The core of an eight-pole motor rotor, 85 mm long, is stacked from sheets that carry the magnets' flux and pass 23.3 N m of peak torque to the shaft. The shaft is 36 mm across, with a key 10 mm wide that stands 3 mm proud over 70 mm of straight flank; the magnets are 24 mm wide, with flat backs 31 mm from the axis and round faces at 36 mm. They form two rows of equal length: in the front row a magnet's centre lies 3.75° to one side of the key, in the rear row 3.75° to the other. The line builds 12,000 cores a year and has to keep the sheets in line while they are joined.

Millions of flat, equal sheets call for a progressive die. I use 0.5 mm M400-50A strip with bonding varnish, so the stack needs no rivets.

The two magnet rows would seem to need two sheets. I turn the eight flats 3.75° from the keyway instead; a sheet laid face down then has them 3.75° the other way, and one die serves both halves.

Each flat is 24.3 mm wide. The rim, at 34 mm radius, leaves a shoulder of about 0.75 mm at each side, which places the magnet while its adhesive cures. The bore is 36.04 mm, a sliding fit for stacking. The keyway is 10.04 mm wide and clears the key's top by 0.3 mm. At peak torque the key presses with 23.3 N m / 19.5 mm over 70 x 3 mm, about 6 MPa. Four 3 mm holes at 25 mm radius take pins that line up the stack, whichever way a sheet lies.

The model, in OpenSCAD:

```openscad
// Rotor lamination.

$fn = 96;

ROTOR_KEY = [10, 8, 80, 5];
CORE_SEAT_D = 36;
SHEET = 0.5;
TEETH = 12;
POLES = 8;
CORE_D = 68;
CORE_FLAT = 31;
MAGNET_W = 24;

function gcd(a, b) = b == 0 ? a : gcd(b, a % b);
function lcm(a, b) = a * b / gcd(a, b);

SKEW = 360 / lcm(TEETH, POLES) / 4;  // of each row from the key; half a cogging period between the rows
ROTOR_BORE = CORE_SEAT_D + 0.04;
ROTOR_KEYWAY = CORE_SEAT_D / 2 + 3.3;  // DIN 6885
ROTOR_KEYWAY_W = ROTOR_KEY[0] + 0.04;
MAGNET_SEAT_W = MAGNET_W + 0.3;
ROTOR_PILOT = [25, 3];  // radius, diameter: four holes that line the stack up

module rounded_rectangle(w, h, r) {
    offset(r = r)
        square([w - 2 * r, h - 2 * r], center = true);
}

module lamination() {
    linear_extrude(height = SHEET)
        difference() {
            circle(d = CORE_D, $fn = 360);

            for (i = [0 : POLES - 1])
                rotate(SKEW + i * 360 / POLES)
                    translate([CORE_FLAT + 2.5, 0])
                        rounded_rectangle(5, MAGNET_SEAT_W, 0.3);

            circle(d = ROTOR_BORE, $fn = 360);

            translate([ROTOR_KEYWAY - 4, 0])
                rounded_rectangle(8, ROTOR_KEYWAY_W, 0.3);

            for (i = [0 : 3])
                rotate(45 + i * 90)
                    translate([ROTOR_PILOT[0], 0])
                        circle(d = ROTOR_PILOT[1]);
        }
}

lamination();
```
